One of two doors that close a machine's electrical bay; this one carries the cooling fan.

Datum: lower corner of the opening on the hinge side, in the plane of the frame's face.

- The opening is 410 mm high. The second door's edge starts 445 mm across and is 20 mm deep.
- The second door has the lock. Shut, it must hold this door closed too, and no straight gap may lead into the bay.
- Hinge pins: 1 mm across, at heights 62 and 348. Each hinge has two M5 screws, 21 mm from the pin and 30 mm apart.
- A snap-in fan needs a 124 mm square hole centred 143 mm across and 115 mm up.
- A 40 N magnet meets the inner face 393 mm across, 6 to 22 mm up.
- An earth lead with an M4 ring terminal meets the inner face 52 mm across and 245 mm up.
- Flush with the frame outside. Dusty hall. 30 a year.

The magnet has to pull on the door itself, so the skin is steel: 1.2 mm DC01, laser cut, folded and powder coated. The leaf is 440 × 406 mm, which leaves 2 mm above, below and at the hinge side, and a 3 mm seam to the second door. All four edges fold in 20 mm and stiffen the thin skin.

At the free edge the flange runs a little deeper and then turns outward into a lip. The lip reaches 15 mm past the edge, so it overlaps the second door by 12 mm, and it lies 0.5 mm behind that door's 20 mm edge. The locked door therefore traps this one, which needs no lock of its own, and the seam has no straight way through.

The other three sides can't have such a lip, as it would strike the frame. Alone they would miss that need: their 2 mm gaps run straight toward the bay, and the open folded corners widen them to 4.4 mm. The frame's designer is therefore asked for a self-adhesive foam strip, 15 mm wide and 5 mm thick, on the 40 mm deep frame along the top, bottom and hinge side of the opening, 25 to 40 mm behind its face. There it stands behind the gaps: even a line that slants across the 2 mm gap over the flange's 20 mm is only 2 × 25 / 20 = 2.5 mm from the frame when it meets the 5 mm strip. The door reaches 21.7 mm in and stays 3.3 mm clear of the strip, which passes 1 mm under the magnet. At each corner a 1.7 mm slit between the flanges' ends would still lead in at a slant, over the strip, so all four corners are filled with sealant from inside, over their full 20 mm depth, once the door is coated.

The 124 mm square hole for the fan is cut with the outline. Four 6.4 mm holes, 20 mm from the hinge edge, take clinch nuts for the hinge screws, since 1.2 mm is too thin to tap.

An M4 × 12 weld stud on the inner face takes the earth lead, since coated hinges are no sure earth. It is welded on before coating and masked; the model leaves it out.

The model, in build123d:

```python
"""Vent door, about the middle of its leaf: x runs from the hinges to the free edge, y down, z into the bay.
The brief's datum lies at (-222, 205, 0). X_MID, VENT_AT and the heights are the machine's, where the datum is 583 across and 130 up."""

import math
from build123d import *

CASTOR_H = 78
FOOT_T = 12
BASE, TOP = CASTOR_H + FOOT_T, 1075
P = 40
Z_BASE, Z_MID, Z_TOP = BASE + P / 2, 560, TOP - P / 2
X_MID = 563
LOWER_H, UPPER_H = Z_MID - Z_BASE - P, Z_TOP - Z_MID - P
SKIN, GAP, DOOR_DEPTH = 1.2, 2, 20
HINGE_PITCH = 30
LOWER_HINGES = (192, 478)
Z_LOWER = (Z_BASE + Z_MID) / 2
UPPER_DOOR, LOWER_DOOR = (440, UPPER_H - 2 * GAP), (440, LOWER_H - 2 * GAP)
REBATE = 15
VENT_CUT = 124
VENT_AT = (726, 245)
CUT = Mode.SUBTRACT


def outline(points, radius=0):
    """A polygon as a sketch, its corners rounded."""
    with BuildSketch() as sketch:
        with BuildLine():
            Polyline(*points, close=True)
        make_face()
        if radius:
            fillet(sketch.vertices(), radius)
    return sketch.sketch


def oblong(x0, x1, y0, y1):
    return [(x0, y0), (x1, y0), (x1, y1), (x0, y1)]


def centred(w, h, at=(0, 0)):
    return oblong(at[0] - w / 2, at[0] + w / 2, at[1] - h / 2, at[1] + h / 2)


def wall(plane, points, t, radius=0, mode=Mode.ADD):
    """An outline on a plane, extruded by t."""
    extrude(plane * outline(points, radius), amount=t, dir=plane.z_dir, mode=mode)


def pad(w, h, z0, z1, radius=0, at=(0, 0), mode=Mode.ADD):
    wall(Plane.XY.offset(z0), centred(w, h, at), z1 - z0, radius, mode)


def pierce(plane, points, d, reach, slot=0, angle=0):
    """Holes, or slots that are so much longer, cut to both sides of a plane."""
    with BuildSketch(plane) as sketch:
        with Locations(*points):
            SlotOverall(d + slot, d, rotation=angle) if slot else Circle(d / 2)
    extrude(sketch.sketch, amount=reach, both=True, mode=CUT)


def fold(plane, a, b, angle, t, r=0):
    """A bend on the edge a-b of the sheet that lies on plane, right of a-b; positive toward the plane's z.
    Gives the plane of the next wall: origin amid the edge, x along it, y outward."""
    r = r or t
    a, b = plane.from_local_coords(a), plane.from_local_coords(b)
    edge = Plane((a + b) / 2, b - a, plane.z_dir)
    lift = r + t if angle > 0 else -r
    section = edge * (Plane.XZ * outline(centred((b - a).length, t, (0, t / 2))))
    revolve(section, Axis(edge.origin + edge.z_dir * lift, edge.x_dir * math.copysign(1, angle)), abs(angle))
    return Plane(edge.location * Pos(0, 0, lift) * Rot(angle, 0, 0) * Pos(0, 0, -lift))


def flange(plane, a, b, height, t, angle=90):
    """A square flange, height over the outside, with an inside radius of one thickness."""
    face = fold(plane, a, b, angle, t)
    wall(face, oblong(-math.dist(a, b) / 2, math.dist(a, b) / 2, 0, height - 2 * t), t)
    return face


def pan(w, h, depth, t, plane=Plane.XY):
    """A sheet with all four edges folded up, w x h x depth outside. Gives the flanges at -x, +y, +x and -y."""
    rim = centred(w - 4 * t, h - 4 * t)
    wall(plane, rim, t)
    return [flange(plane, rim[-k], rim[-k - 1], depth, t) for k in range(4)]


def door_leaf(size, hinges):
    """A door about its middle: face on z = 0, flanges inward, hinge edge at -x, holes for clinch nuts."""
    flanges = pan(*size, DOOR_DEPTH, SKIN)
    pierce(Plane.XY, [(P / 2 - size[0] / 2, y + side * HINGE_PITCH / 2) for y in hinges for side in (-1, 1)], 6.4, SKIN)
    return flanges


LOWER_HINGE_Y = [z - Z_LOWER for z in LOWER_HINGES]
X_LEFT = X_MID + P / 2 + GAP + UPPER_DOOR[0] / 2
DOOR_VENT = (VENT_AT[0] - X_LEFT, Z_LOWER - VENT_AT[1])

half, root = LOWER_DOOR[1] / 2 - 2 * SKIN, DOOR_DEPTH - 3 * SKIN + 0.5
with BuildPart() as door:
    edge = door_leaf(LOWER_DOOR, LOWER_HINGE_Y)[2]  # the leaf's open corners are filled with sealant after coating
    wall(edge, oblong(-half, half, 0, root), SKIN)
    flange(edge, (-half, root), (half, root), REBATE + SKIN, SKIN, -90)  # the locked second door shuts over this lip
    pad(VENT_CUT, VENT_CUT, 0, SKIN, 1, DOOR_VENT, CUT)

result = door.part
```
